Inside a servo a 12-tooth pinion (module 0.3, shift +0.4, axis 9 mm away) drives this wheel at 4 to 1, and the wheel must pass its 0.32 N m up to a second pinion on its own axis. A fixed post 6.8 mm across fills that axis up to 3.55 mm above the wheel's underside; the second pinion starts at 3.6 mm, with 12 teeth of module 0.3 and shift +0.4, turned down to 3.9 mm across for 2.6 mm. Around the driving pinion's axis a 6.32 mm gear turns from 1.6 mm upward and a 14.76 mm wheel from 6.65 mm, another wheel runs 0.35 mm below, and 5,000 a year are wanted.

The post stands where a hub would normally be, so the wheel becomes a bell that drops over it.

- The hollow is 7.7 mm across and 3.6 mm deep: 0.45 mm clear of the post all round and 0.05 mm above it.
- The dome is 9.3 mm outside, which leaves a 0.8 mm wall, and its roof is 1 mm thick.
- The toothed rim is 1.3 mm thick, so it passes under the neighbouring gear at 1.6 mm.
- A 6 mm hub carries the serrated hole up to 6.2 mm. The pinion's turned-down teeth are gripped over their full 2.6 mm, 0.02 mm tight, and the overhead wheel is 0.45 mm away.

It has 48 teeth, with a shift of -0.4 to keep the 9 mm centres. The tooth load is 0.32 N m / 7.2 mm = 44 N on a narrow face that meets a hard pinion, so the steel is 16MnCr5. It is turned from bar, broached, hobbed and then case-hardened.

The model, in build123d:

```python
"""Second wheel."""

import math
from typing import NamedTuple
from build123d import *

LEAD_IN = 0.3


class Teeth(NamedTuple):
    module: float
    count: int
    shift: float
    backlash: float = 0.025
    pressure: float = 20
    root_fillet: float = 0  # drawn on moulded teeth; a hob rounds the roots that it cuts

    @property
    def tip_d(self):
        return self.module * (self.count + 2 + 2 * self.shift)

    @property
    def root_d(self):
        return self.module * (self.count - 2.5 + 2 * self.shift)


SHIFT = 0.4  # pinions out, wheels in
CLOSE = 0.015
PINION_1, WHEEL_2 = Teeth(0.3, 12, SHIFT), Teeth(0.3, 48, -SHIFT)
PINION_2 = PINION_1._replace(backlash=CLOSE)
HOOD_Z = 30.1
END_PLAY = 0.05
STUB_D = 3.9
STUB_BORE = 3.3
STUB_PRESS = 0.02
WHEEL_2_Z, WHEEL_2_T, DOME_BORE, DOME_D, DOME_ROOF, HUB_2_D = 26.55, 1.3, 7.7, 9.3, 1, 6
STUB_2_L = 2.6
EDGE = 0.1  # broken edges of small turned pieces
GEAR_2_Z = HOOD_Z + END_PLAY
DOME_DEPTH = GEAR_2_Z - WHEEL_2_Z


def polar(radius, degrees):
    return radius * math.cos(math.radians(degrees)), radius * math.sin(math.radians(degrees))


def half_section(points):
    """The (radius, height) outline of a turned piece."""
    with BuildSketch(Plane.XZ) as section:
        with BuildLine():
            Polyline(points, close=True)
        make_face()
    return section.sketch


def tooth_gaps(teeth):
    """The gaps between involute teeth, with a tooth on +x."""
    pressure = math.radians(teeth.pressure)
    pitch_r = teeth.module * teeth.count / 2
    base_r, root_r, out_r = pitch_r * math.cos(pressure), teeth.root_d / 2, teeth.tip_d / 2 + 0.1 * teeth.module
    thickness = teeth.module * (math.pi / 2 + 2 * teeth.shift * math.tan(pressure)) - teeth.backlash

    def flank(radius, side):
        roll = math.acos(min(base_r / radius, 1))
        half_tooth = thickness / (2 * pitch_r) + math.tan(pressure) - pressure - math.tan(roll) + roll
        return polar(radius, side * (180 / teeth.count - math.degrees(half_tooth)))

    foot_r = max(base_r, root_r)
    with BuildSketch() as gap:
        with BuildLine():
            for side in (-1, 1):
                ThreePointArc([flank(r, side) for r in (foot_r, (foot_r + out_r) / 2, out_r)])
                if foot_r > root_r:
                    Line(flank(root_r, side), flank(foot_r, side))
            Line(flank(root_r, -1), flank(root_r, 1))
            Polyline(flank(out_r, -1), (out_r + teeth.module, 0), flank(out_r, 1))
        make_face()
        if teeth.root_fillet:
            fillet(gap.vertices().group_by(Axis.X)[0], teeth.root_fillet)
    with BuildSketch() as gaps:
        with PolarLocations(0, teeth.count, start_angle=180 / teeth.count):
            add(gap.sketch)
    return gaps.sketch


def serration(teeth, major_d, minor_d):
    """The hole that takes those teeth."""
    gaps = tooth_gaps(teeth)
    with BuildSketch() as hole:
        Circle(major_d / 2)
        add(gaps, mode=Mode.SUBTRACT)
        Circle(minor_d / 2)
    return hole.sketch


def dome_outside():
    """The second wheel from its hub's end down to its underside."""
    tip, dome, hub, roof, top = WHEEL_2.tip_d / 2, DOME_D / 2, HUB_2_D / 2, DOME_DEPTH + DOME_ROOF, DOME_DEPTH + STUB_2_L
    return [(hub - LEAD_IN, top), (hub, top - LEAD_IN), (hub, roof), (dome - LEAD_IN, roof), (dome, roof - LEAD_IN), (dome, WHEEL_2_T),
            (tip - EDGE, WHEEL_2_T), (tip, WHEEL_2_T - EDGE), (tip, EDGE), (tip - EDGE, 0)]


top = DOME_DEPTH + STUB_2_L
blank = half_section([(0, top), *dome_outside(), (DOME_BORE / 2, 0), (DOME_BORE / 2, DOME_DEPTH), (0, DOME_DEPTH)])
gaps, hole = tooth_gaps(WHEEL_2), serration(PINION_2, STUB_D - STUB_PRESS, STUB_BORE)
with BuildPart() as wheel:
    revolve(blank, Axis.Z)
    extrude(gaps, WHEEL_2_T, dir=(0, 0, 1), mode=Mode.SUBTRACT)
    extrude(hole, top, dir=(0, 0, 1), mode=Mode.SUBTRACT)

result = wheel.part
```
